A pool cleaner stands and slides on this part, and nearly all its water enters here. Heights are from the floor, x toward the hose from the foot's axis.

- Above: a skirt 82 mm across with four claws, 88.2 mm across, 28 mm wide, z = 24.5 to 27.5. From z = 31 up the skirt bulges out again over each claw, to 88.5 mm across. The pad must go on and off by hand and not work loose. A hollow flange, 147 mm inside, begins at z = 31, and a ballast ring, 141 mm outside, rests on the pad at z = 32.8.
- Around it turns a flexible disc: bore 97.8 mm, ring 116 mm across, z = 9 to 14. It must go on by hand and stay down.
- Pass 6 mm dirt from under the disc. Let water in when leaves block that way.
- The dry cleaner's weight, 16 N, acts at x = 56; it should stand.
- A snag pulls down 60 N at 54 mm to one side.
- No marks on vinyl. 20,000 needed yearly.

Vinyl liners and a disc that must stretch over the tread both point to a soft, tough material, so the pad is injection-moulded TPU.

It fixes as a bayonet. Its lip has four gaps for the claws and turns 45° over them, past a 0.7 mm pip to a stop. The lip catches 2.9 mm of each claw.

The disc runs in a groove 97 mm across and 5.6 mm high, 0.6 mm more than its ring. The body above covers only 2 mm of that ring, so a pad at each side reaches 62 mm from the axis and holds it down.

The tread is 112.5 mm wide, with a heel moved 5 mm toward the hose. At the floor its rear corners lie at x = 59, 3 mm behind the weight. That should just let it stand, which is to be tested, but it won't resist a push. Eight slots 8.7 mm high pass the dirt. Rear vents above the disc, the middle one 28 × 8 mm, stay open over leaves.

The part in CadQuery (millimetres):

```python
"""Foot pad."""

import cadquery as cq

LEAD = 0.6
DRAFT = 1.0
POCKET_PLAY = 0.2
BASE_Z = 31
SKIRT_D, SKIRT_Z = 82, 24.5
CLAWS = 4
CLAW_D = 88.2
CLAW_W = 28
CLAW_TOP_Z = 27.5
BAYONET_TURN, BAYONET_PLAY, CATCH_W, CATCH_H, LIP_RAMP = 180 / CLAWS, 0.1, 2.5, 0.7, 1.2
FOOT_D, FOOT_TOP_Z = 102, 32.8
FOOT_FLANGE_D, FOOT_FLANGE_Z = 144, 30
GROOVE_D, GROOVE_Z, GROOVE_TOP_Z = 97, 8.7, 14.3
TREAD_D, TREAD_BORE, TREAD_LIP_D, TREAD_WALL = 112.5, 97, 113, 2.8
HEEL = 5  # the tread reaches so much further toward the hose, under the head's dry weight
TREAD_SLOTS, TREAD_SLOT_W, TREAD_REAR_W, TREAD_SLOT_TAPER = 8, 13, 24, 8  # as high as the room under the disc
PAD_X, PAD_W, PAD_REACH = -4, 22, 62
VENT_X, VENT_Z, VENT_TOP_Z = 21, 16.5, 24.5
VENT_RIB_Y, VENT_RIB_T = 30, 3
LEAF_MOUTH_W = 28
RUN_PLAY = 0.3


def half_section(*corners):
    """The section to revolve about Z, from (diameter, height) corners."""
    return cq.Workplane("XZ").polyline([(d / 2, z) for d, z in corners]).close()


FOOT_LIP_D, FOOT_BORE = SKIRT_D + 2 * POCKET_PLAY, CLAW_D + 2 * RUN_PLAY
FOOT_LIP_Z, FOOT_LIP_TOP_Z = CLAW_TOP_Z + BAYONET_PLAY, BASE_Z - POCKET_PLAY

inside = [(FOOT_BORE + 4 * LEAD, FOOT_TOP_Z), (FOOT_BORE + 0.4, FOOT_LIP_TOP_Z), (FOOT_LIP_D, FOOT_LIP_TOP_Z), (FOOT_LIP_D + 0.1, FOOT_LIP_Z),
          (FOOT_BORE + 0.2, FOOT_LIP_Z), (FOOT_BORE + 0.6, GROOVE_Z), (TREAD_BORE, 0)]
beside = CLAW_W / 2 + RUN_PLAY

# gaps in the lip for the claws, whose sloping ends lead them under it
gap = (
    cq.Workplane("YZ")
    .polyline([(-beside - LIP_RAMP, FOOT_LIP_Z), (beside + LIP_RAMP, FOOT_LIP_Z), (beside, FOOT_LIP_TOP_Z), (-beside, FOOT_LIP_TOP_Z)])
    .close()
    .extrude(FOOT_D / 2)
    .intersect(cq.Workplane("XY").circle(FOOT_BORE / 2).extrude(FOOT_TOP_Z))
)

# under the lip, a stop ahead of each claw and a pip behind it
catches = (
    cq.Workplane("YZ", origin=(0, 0, FOOT_LIP_Z))
    .polyline([(-beside, 0), (-beside - CATCH_W, 0), (0.1 - beside - CATCH_W, -CATCH_W), (-0.1 - beside, -CATCH_W)])
    .close()
    .polyline([(beside, 0), (beside + CATCH_H, -CATCH_H), (beside + CATCH_W, 0)])
    .close()
    .extrude(FOOT_D / 2)
    .intersect(
        half_section((FOOT_LIP_D + LEAD, SKIRT_Z), (GROOVE_D, SKIRT_Z), (GROOVE_D, BASE_Z), (FOOT_LIP_D + LEAD, BASE_Z))
        .revolve(360, (0, 0, 0), (0, 1, 0))
    )
)

tread = [(TREAD_D - 2 * LEAD, 0), (TREAD_D, LEAD), (TREAD_LIP_D, GROOVE_Z)]
heel = (
    half_section(*tread, (TREAD_BORE + 2, GROOVE_Z), (TREAD_BORE + 2, 0))
    .revolve(360, (0, 0, 0), (0, 1, 0))
    .intersect(cq.Workplane("XY", origin=(-HEEL, 0, 0)).box(FOOT_D, 2 * FOOT_D, FOOT_D, centered=(False, True, True)))
    .translate((HEEL, 0, 0))
)

foot = half_section(
    *inside, *tread, (GROOVE_D, GROOVE_Z),
    (GROOVE_D, GROOVE_TOP_Z), (FOOT_D, GROOVE_TOP_Z), (FOOT_D, FOOT_FLANGE_Z), (FOOT_FLANGE_D, FOOT_FLANGE_Z),
    (FOOT_FLANGE_D, FOOT_TOP_Z - 1), (FOOT_FLANGE_D - 2, FOOT_TOP_Z),
).revolve(360, (0, 0, 0), (0, 1, 0))
for k in range(CLAWS):
    foot = foot.union(catches.rotate((0, 0, 0), (0, 0, 1), k * 360 / CLAWS))
foot = foot.union(heel)
for k in range(CLAWS):
    foot = foot.cut(gap.rotate((0, 0, 0), (0, 0, 1), BAYONET_TURN + k * 360 / CLAWS))

# side pads that keep the disc down, cored from above
pads = (
    cq.Workplane("XY", origin=(PAD_X, 0, GROOVE_TOP_Z))
    .rect(PAD_W, 2 * PAD_REACH)
    .extrude(FOOT_FLANGE_Z - GROOVE_TOP_Z)
    .edges("|Z")
    .fillet(1.5)
    .cut(cq.Workplane("XY").circle(GROOVE_D / 2).extrude(FOOT_TOP_Z))
)
pad_core = cq.Sketch().rect(PAD_W - 6, PAD_REACH - FOOT_D / 2 - 2).vertices().fillet(1.5)
pad_core_y = (PAD_REACH + FOOT_D / 2 - 4) / 2
pad_cores = (
    cq.Workplane("XY", origin=(0, 0, FOOT_TOP_Z))
    .placeSketch(*(pad_core.moved(cq.Location(cq.Vector(PAD_X, y, 0))) for y in (-pad_core_y, pad_core_y)))
    .extrude(GROOVE_TOP_Z + 3 - FOOT_TOP_Z, taper=DRAFT)
)
foot = foot.union(pads).cut(pad_cores)

# open rear vents between four ribs; the middle one lets leaves in
ribs = (
    cq.Workplane("YZ", origin=(VENT_X, 0, VENT_Z))
    .pushPoints([(way * y, 0) for way in (-1, 1) for y in (VENT_RIB_Y, (LEAF_MOUTH_W + VENT_RIB_T) / 2)])
    .rect(VENT_RIB_T, 30)
    .extrude(FOOT_D / 2)
)
vents = (
    cq.Workplane("YZ", origin=(VENT_X, 0, (VENT_Z + VENT_TOP_Z) / 2))
    .rect(FOOT_D + 2, VENT_TOP_Z - VENT_Z)
    .extrude(FOOT_D / 2)
    .cut(ribs)
)
foot = foot.cut(vents)

# slots right through the tread, a wide one at the rear
slots = (
    cq.Workplane("XY")
    .polarArray(FOOT_D / 2, 0, 360, TREAD_SLOTS)
    .rect(24, TREAD_SLOT_W)
    .extrude(GROOVE_Z, taper=TREAD_SLOT_TAPER)
    .moveTo(FOOT_D / 2, 0)
    .rect(24, TREAD_REAR_W)
    .extrude(GROOVE_Z, taper=TREAD_SLOT_TAPER)
)
foot = foot.cut(slots)

# each of the tread's pads is cored from below
tread_cores = (
    cq.Sketch()
    .push([(HEEL / 2, 0)])
    .ellipse((TREAD_D + HEEL) / 2 - TREAD_WALL, TREAD_D / 2 - TREAD_WALL)
    .reset()
    .circle(TREAD_BORE / 2 + TREAD_WALL - LEAD, mode="s")
    .reset()
    .parray(FOOT_D / 2, 0, 360, TREAD_SLOTS)
    .rect(24, TREAD_SLOT_W + 2 * TREAD_WALL, mode="s")
    .reset()
    .push([(FOOT_D / 2, 0)])
    .rect(24, TREAD_REAR_W + 2 * TREAD_WALL, mode="s")
    .reset()
)
foot = foot.cut(cq.Workplane("XY").placeSketch(tread_cores).extrude(GROOVE_Z - TREAD_WALL, taper=2 * DRAFT))

result = foot
```
